This is the inboard half of a drone's left aileron; it turns 20° each way on a 3 mm carbon rod and is driven through its outboard end by the other half, which is bonded to it. Taking x outboard from the fixed wing's end face, a hinge lug 4 mm wide, which reaches 3.2 mm behind the hinge axis, is centred at x = 377 mm, where the two halves meet; the wing section is NACA 3412 with its trailing edge thickened, with 292 mm chord at x = 0 and 258 mm at the lug, the hinge axis lies 190 mm behind the leading edge and 3 mm above the chord line, and the fixed skin ends 4.5 mm ahead of it. Air load at 120 km/h gives up to 0.4 N m about the hinge, the surface may warm by 50 K, and four are made a year.

A long, thin, tapering hollow body suits powder-printed PA12. It needs no mould, and the hinge bore comes with it, to be reamed to 3.05 mm for the rod.

Walls are 0.9 mm to save weight behind the hinge. The last quarter towards the trailing edge is drawn solid, about 40 g of nylon, and it need not be: where the room ends, the section is still 9 mm thick inboard and 7 mm outboard. Before it is made, the room should run on to nine tenths of the way from hinge to trailing edge, where 5 and 4 mm are left; with the same walls that saves some 20 g. Both ends are closed by 7 mm walls; the outboard one gives the glue a broad face to pass on the 0.4 N m. A 4 mm hole through both ends lets the loose powder out.

The piece starts at x = 2.5 mm. Nylon 374.5 mm long grows about 1.9 mm in 50 K, so it does not jam against the wing. At the lug the front is cut back by 2.3 mm, half the lug plus 0.3 mm of play. The V-shaped nose reaches 3.2 mm ahead of the axis and clears the fixed skin by 1.3 mm.

The model, in CadQuery:

```python
"""Left inner aileron. x runs outboard from the middle of the aircraft, so the fixed wing's end face lies at x = 655; y runs aft from the leading edge, z up from the chord line."""

import math
import cadquery as cq

REAMED = 0.05
BOOM_X, POD_X, SADDLE_HALF = 635, 1450, 20
CHORDS = [(0, 322), (BOOM_X, 294), (POD_X, 220)]  # station, chord
WING_FOIL = (0.12, 0.03, 0.9)  # NACA 3412, and what each face gains at the trailing edge
AILERON_HINGE = (190, 3)
AILERON_SPLIT = 1032
AILERON_ROD = 3
LUG_W, FLAP_WALL = 4, 0.9
LUG_PLAY, END_GAP = 0.3, 2.5  # a control surface is located at its middle hinge, and grows 1.9 toward each end in 50 K


def chord_at(x):
    (x0, c0), (x1, c1) = CHORDS[:2] if abs(x) <= BOOM_X else CHORDS[1:]
    return c0 + (c1 - c0) * (abs(x) - x0) / (x1 - x0)


def foil_z(y, chord, side):
    """Height of the upper (side 1) or lower (-1) face of a NACA four-digit section."""
    thick, camber, edge = WING_FOIL
    u = min(max(y / chord, 0), 1)
    mean = camber * (1 - ((u - 0.4) / (0.4 if u < 0.4 else 0.6)) ** 2)
    half = 5 * thick * (0.2969 * math.sqrt(u) - 0.126 * u - 0.3516 * u ** 2 + 0.2843 * u ** 3 - 0.1015 * u ** 4)
    return chord * (mean + side * half) + side * edge * u


def flap_form(x0, x1, nose, wall=0.0):
    """A control surface with a V nose round its hinge; with wall, the room inside it."""
    y, z = AILERON_HINGE
    sections = []
    for x in (x0, x1):
        c = chord_at(x)
        end = y + 0.75 * (c - y) if wall else c
        upper, lower = [
            [cq.Vector(x, at, foil_z(at, c, side) - side * wall)
             for at in (start + (end - start) * k / 4 for k in range(5))]
            for side, start in ((1, y + 3 + wall), (-1, y + wall))
        ]
        front = [
            lower[0],
            cq.Vector(x, y - nose + wall, z - 1),
            cq.Vector(x, y - nose + wall, z + 1),
            upper[0],
        ]
        sections.append(cq.Wire.assembleEdges([
            cq.Edge.makeSpline(upper),
            cq.Edge.makeLine(upper[-1], lower[-1]),
            cq.Edge.makeSpline(lower[::-1]),
            *[cq.Edge.makeLine(a, b) for a, b in zip(front, front[1:])],
        ]))
    return cq.Workplane(obj=cq.Solid.makeLoft(sections, True))


def spanwise(d, place, x0, x1):
    return cq.Workplane("YZ", origin=(x0, *place)).circle(d / 2).extrude(x1 - x0)


def make_left_inner_aileron():
    x0, x1 = BOOM_X + SADDLE_HALF + END_GAP, AILERON_SPLIT
    y, z = AILERON_HINGE
    nose = AILERON_ROD / 2 + 1.7
    room = flap_form(x0 + 7, x1 - 7, nose, FLAP_WALL)
    notch = (
        cq.Workplane("XY", origin=(x1, 0, 0))
        .box(LUG_W + 2 * LUG_PLAY, y + nose + 1, 100, centered=(True, False, True))
    )
    return (
        flap_form(x0, x1, nose)
        .cut(room)
        .cut(notch)
        .cut(spanwise(AILERON_ROD + REAMED, AILERON_HINGE, x0, x1))
        .cut(spanwise(4, (y + nose + 3.6, z - 0.4), x0, x1))  # powder escape
    )


result = make_left_inner_aileron()
```
